- Job: join a motor's front shield to its stator, set the stator stack's position, and hold the resin poured round the front winding head.
- Datum: front joint face and shaft axis, z rearward. The rear joint is at z = 18.
- Front shield: spigot 57 mm, 5 long, with an O-ring; four M4 screws at (17.5, 31.5) and its quarter turns, reaching z = 11.
- Stator sleeve: bore 64 mm. Outside, which the housing continues: 72 mm across its crowned sides, with a channel in each corner that leaves four arms 44 wide, and a band 24 wide and 0.7 deep in the +x and -x sides. The stack must stop at z = 20.5.
- Four M4 x 100 tie bolts at (-17.5, 31.5) and its quarter turns, heads 7 across and 4 high, below the front face. Their threads start at z = 99 and are 9 deep.
- Winding head: radius 29.1, forward to z = 12.5. A mandrel of radius 24 passes through the front.
- M6 mounting screws on a 75 mm circle at 45 degrees need head room to z = 16.
- It passes 8 Nm and the winding's heat. Quantity: 10,000 a year.

The part is a short ring with two registers and eight screws, and it must conduct heat. An A380 die casting, turned at both ends, gives that with little machining.

The rear spigot is 2.5 mm long, so its tip is the stop for the stack at z = 20.5. The front bore is 57 mm and 5.5 deep, half a millimetre more than the spigot that enters it.

The tie bolts' heads sit in open pockets 6.5 mm deep. That leaves 11.5 mm of metal under them and puts 7.5 mm of each bolt into its thread. The front threads are 12.1 mm deep for 11 mm of screw.

The winding room keeps about 0.5 mm or more round the winding head for resin. It reaches out into the four arms in lobes, which evens the wall for casting. Round scoops in the corners, 16 mm long, take the M6 heads.

The room's front end is open, 55.6 mm across, which leaves a gap of 3.8 mm round the mandrel. The mandrel therefore needs a collar that fills the front bore up to z = 6.2, or the resin runs out and fouls the spigot's seat.

CAD program (FreeCAD, mm):

```python
"""Front housing. Z runs rearward from the motor's flange face, so the front joint face, z = 0 in the brief, is at z = 20 here."""

import math
import FreeCAD as App
import Part
from FreeCAD import Vector

DRAFT, CORE_DRAFT = 1, 2  # degrees on the outside and on the cores of die castings
STOCK = 0.6  # on cast faces that are machined
SLIP = 0.04
PITCH = {2: 0.4, 2.5: 0.45, 3: 0.5, 4: 0.7, 5: 0.8, 22: 1}
CLEAR = {2: 2.2, 2.5: 2.9, 3: 3.4, 4: 4.5}
FRONT_SEAM = 20
STATOR_FRONT = 38
HALF, CROWN_FLAT, CORNER_R = 36, 17, 45
ARM, CHANNEL_FILLET, SCOOP_R, SCOOP_END = 22, 6, 6.3, 36
BAND_HALF, BAND_DEPTH, ARMS, EDGE_BLEND = 12, 0.7, (0, 90, 180, 270), 0.8
BOLT_ALONG, BOLT_OUT = 17.5, 31.5  # a flange screw in one corner of each arm, a tie bolt in the other
NOTCH_R = 5
TIE_SEAT = 26.5
MOUNT_PCD = 75
FLANGE_SPIGOT_D, SPIGOT_L = 57, 5
FLANGE_TAP = 12.1
YOKE_D = 64
FRONT_ROOM_R = 29.7
ROOM_SIDE = 14
ROOM_OUT = 32.8
FRONT_ROOM_END = 26.2
REGISTER_L = 2.5
BOLT_R, BOLT_ANGLE = math.hypot(BOLT_ALONG, BOLT_OUT), math.degrees(math.atan2(BOLT_OUT, BOLT_ALONG))
FLANGE_SCREW_ANGLE, TIE_BOLT_ANGLE = BOLT_ANGLE, 180 - BOLT_ANGLE
FLANGE_SCREWS, TIE_BOLTS = (
    [(BOLT_R * math.cos(math.radians(start + turn)), BOLT_R * math.sin(math.radians(start + turn))) for turn in ARMS]
    for start in (FLANGE_SCREW_ANGLE, TIE_BOLT_ANGLE))


def lean(depth, angle=DRAFT):
    return depth * math.tan(math.radians(angle))


def polar(r, angle):
    return r * math.cos(math.radians(angle)), r * math.sin(math.radians(angle))


def outline(z, pieces, turns=ARMS):
    """A closed wire of lines (two points) and arcs (three points), repeated at each turn about Z."""
    edges = []
    for turn in turns:
        rotation = App.Rotation(Vector(0, 0, 1), turn)
        for piece in pieces:
            points = [rotation.multVec(Vector(x, y, z)) for x, y in piece]
            curve = Part.Arc(*points) if len(points) == 3 else Part.LineSegment(*points)
            edges.append(curve.toShape())
    return Part.Wire(edges)


def drill_depth(m, tap_depth):
    """The tap drill goes a pitch and a half further than the tap."""
    return round(tap_depth + 1.5 * PITCH[m] + 0.1, 1)


def blind_hole(d, tap_depth, x, y, z):
    """A tapped hole with its drill point, going up from z; d is the thread."""
    r, depth = (d - PITCH[d]) / 2, drill_depth(d, tap_depth)
    thread = Part.makeCylinder(d / 2, tap_depth, Vector(x, y, z))
    drill = Part.makeCylinder(r, depth, Vector(x, y, z))
    point = Part.makeCone(r, 0, 0.6 * r, Vector(x, y, z + depth))
    return thread.multiFuse([drill, point])


def cross_section(z, less=0.0):
    """The crowned square less its four channels, with the edges of the arms rounded.

    Each side is flat in the middle and falls away to a corner on the 90 circle.
    """
    half, arm, corner = HALF - less, ARM - less, polar(CORNER_R - 1.03 * less, 45)[0]
    drop, run = half - corner, corner - CROWN_FLAT
    crown_r = (drop ** 2 + run ** 2) / (2 * drop)
    crown_x = half - crown_r

    # the blend between the crown and the side of the arm
    blend_y = arm - EDGE_BLEND
    blend_x = crown_x + math.sqrt((crown_r - EDGE_BLEND) ** 2 - (blend_y - CROWN_FLAT) ** 2)
    angle = math.degrees(math.atan2(blend_y - CROWN_FLAT, blend_x - crown_x))

    def on_crown(a):
        x, y = polar(crown_r, a)
        return crown_x + x, CROWN_FLAT + y

    def on_blend(a):
        x, y = polar(EDGE_BLEND, a)
        return blend_x + x, blend_y + y

    def low(point):
        return point[0], -point[1]

    flat_end, crown_mid, crown_end = (half, CROWN_FLAT), on_crown(angle / 2), on_crown(angle)
    blend_mid, blend_end = on_blend((angle + 90) / 2), (blend_x, arm)

    # the root of the channel
    root = ARM + CHANNEL_FILLET
    root_mid = root - polar(CHANNEL_FILLET + less, 45)[0]
    return outline(z, [
        (low(blend_end), low(blend_mid), low(crown_end)),
        (low(crown_end), low(crown_mid), low(flat_end)),
        (low(flat_end), flat_end),
        (flat_end, crown_mid, crown_end),
        (crown_end, blend_mid, blend_end),
        (blend_end, (root, arm)),
        ((root, arm), (root_mid, root_mid), (arm, root)),
        ((arm, root), (arm, blend_x)),
    ])


def band(z, deeper=0.0):
    """The shallow band in the +X side."""
    floor = HALF - BAND_DEPTH - deeper
    points = [(floor, -BAND_HALF), (floor + 2, -BAND_HALF - 4), (floor + 2, BAND_HALF + 4), (floor, BAND_HALF), (floor, -BAND_HALF)]
    return Part.makePolygon([Vector(x, y, z) for x, y in points])


def lobed(z, r, right, left, out, less=0.0):
    """A circle with square lobes in the arms of the body; a lobe is its two sides and its reach."""
    r, right, left, out, corner = r - less, right + less, left - less, out - less, 1.3 - less
    right_x, left_x = math.sqrt(r ** 2 - right ** 2), math.sqrt(r ** 2 - left ** 2)
    start, end = math.degrees(math.atan2(left, left_x)), 90 + math.degrees(math.atan2(right, right_x))
    inset = corner - polar(corner, 45)[0]
    return outline(z, [
        ((right_x, right), (out - corner, right)),
        ((out - corner, right), (out - inset, right + inset), (out, right + corner)),
        ((out, right + corner), (out, left - corner)),
        ((out, left - corner), (out - inset, left - inset), (out - corner, left)),
        ((out - corner, left), (left_x, left)),
        ((left_x, left), polar(r, (start + end) / 2), (-right, right_x)),
    ])


def all_round(part, count=4):
    return [part.rotated(Vector(0, 0, 0), Vector(0, 0, 1), 360 * k / count) for k in range(count)]


def between(*wires):
    """The drafted body between like outlines."""
    return Part.makeLoft(list(wires), True, True)


def cored(places, d, mouth, floor):
    """Cast holes, d across at the mouth: leads for the drill, or only to keep the wall even."""
    depth, way = abs(floor - mouth), math.copysign(1, floor - mouth)
    return [Part.makeCone(d / 2, d / 2 - lean(depth, 1.5), depth, Vector(x, y, mouth), Vector(0, 0, way)) for x, y in places]


def spigot_stock(d, face, length=SPIGOT_L):
    """What is turned away around a spigot with its lead-in, and from the face it stands on."""
    r = (d - SLIP) / 2
    spigot = Part.makeCylinder(r, length - 0.6, Vector(0, 0, face))
    lead_in = Part.makeCone(r, r - 1.6, 1.6, Vector(0, 0, face + length - 0.6))
    return Part.makeCylinder(CORNER_R + 1, length + 1, Vector(0, 0, face)).cut(spigot.fuse(lead_in))


def bore_stock(d, mouth, floor):
    """A bored seat with its lead-in, from below the mouth to its shoulder."""
    bore = Part.makeCylinder(d / 2, floor - mouth + 1, Vector(0, 0, mouth - 1))
    lead_in = Part.makeCone(d / 2 + 1.5, d / 2, 1.5, Vector(0, 0, mouth - 1))
    return bore.fuse(lead_in)


def winding_room(mouth, floor, r, right, left, out):
    """Room for a winding head; its lobes keep the wall even, and leave four arcs of the spigot"""
    room = between(lobed(floor, r, right, left, out, lean(mouth - floor, 1.5)), lobed(mouth, r, right, left, out))
    return room.makeFillet(0.5, [e for e in room.Edges if abs(e.CenterOfMass.z - floor) < 0.01])


def front_room():
    return winding_room(STATOR_FRONT + REGISTER_L, FRONT_ROOM_END, FRONT_ROOM_R, -ROOM_SIDE, ROOM_SIDE - 2.5, ROOM_OUT)


def tie_pocket(z, wider):
    x, y, r = NOTCH_R - BOLT_ALONG + wider, BOLT_OUT - NOTCH_R + 0.3 - wider, NOTCH_R - 0.5 + wider
    inset = r - polar(r, 45)[0]
    return outline(z, [
        ((x - 20, y), (x - r, y)),
        ((x - r, y), (x - inset, y + inset), (x, y + r)),
        ((x, y + r), (x, y + 20)),
        ((x, y + 20), (x - 20, y + 20)),
        ((x - 20, y + 20), (x - 20, y)),
    ], turns=(0,))


def front_housing_rear_cores():
    return cored(FLANGE_SCREWS, 4, STATOR_FRONT + STOCK, FRONT_SEAM + FLANGE_TAP + 3)


def front_housing_casting():
    front, rear, tip = FRONT_SEAM - STOCK, STATOR_FRONT + STOCK, STATOR_FRONT + REGISTER_L
    slim, scoop, bore_r = lean(rear - front), polar(MOUNT_PCD / 2, 45), FLANGE_SPIGOT_D / 2 - STOCK
    body = between(cross_section(front, slim), cross_section(rear))
    body = body.cut(all_round(Part.makeCone(SCOOP_R + 0.25, SCOOP_R - 0.05, SCOOP_END - front, Vector(scoop[0], scoop[1], front))))
    body = body.cut(all_round(between(band(front, slim), band(rear)), 2))
    body = body.cut(all_round(between(tie_pocket(front, lean(TIE_SEAT - front, CORE_DRAFT)), tie_pocket(TIE_SEAT, 0))))
    body = body.fuse(Part.makeCone(YOKE_D / 2 + 0.5, YOKE_D / 2 + 0.4, tip - rear, Vector(0, 0, rear))).removeSplitter()
    body = body.cut(front_room())
    body = body.cut(Part.makeCone(bore_r + 0.2, bore_r - 0.1, FRONT_ROOM_END - front, Vector(0, 0, front)))
    return body.cut(cored(TIE_BOLTS, CLEAR[4] - 0.4, TIE_SEAT, rear) + cored(FLANGE_SCREWS, 3, front, front + 9) + front_housing_rear_cores())


def make_front_housing():
    body = front_housing_casting()
    body = body.cut(Part.makeCylinder(CORNER_R, 1, Vector(0, 0, FRONT_SEAM - 1)))
    body = body.cut(bore_stock(FLANGE_SPIGOT_D, FRONT_SEAM, FRONT_SEAM + SPIGOT_L + 0.5))
    body = body.cut(spigot_stock(YOKE_D, STATOR_FRONT, REGISTER_L))
    body = body.cut([Part.makeCylinder(CLEAR[4] / 2, STATOR_FRONT - FRONT_SEAM + 2, Vector(x, y, FRONT_SEAM - 1)) for x, y in TIE_BOLTS])
    body = body.cut([blind_hole(4, FLANGE_TAP, x, y, FRONT_SEAM) for x, y in FLANGE_SCREWS])
    return body.removeSplitter()


result = make_front_housing()
Part.show(result)
```
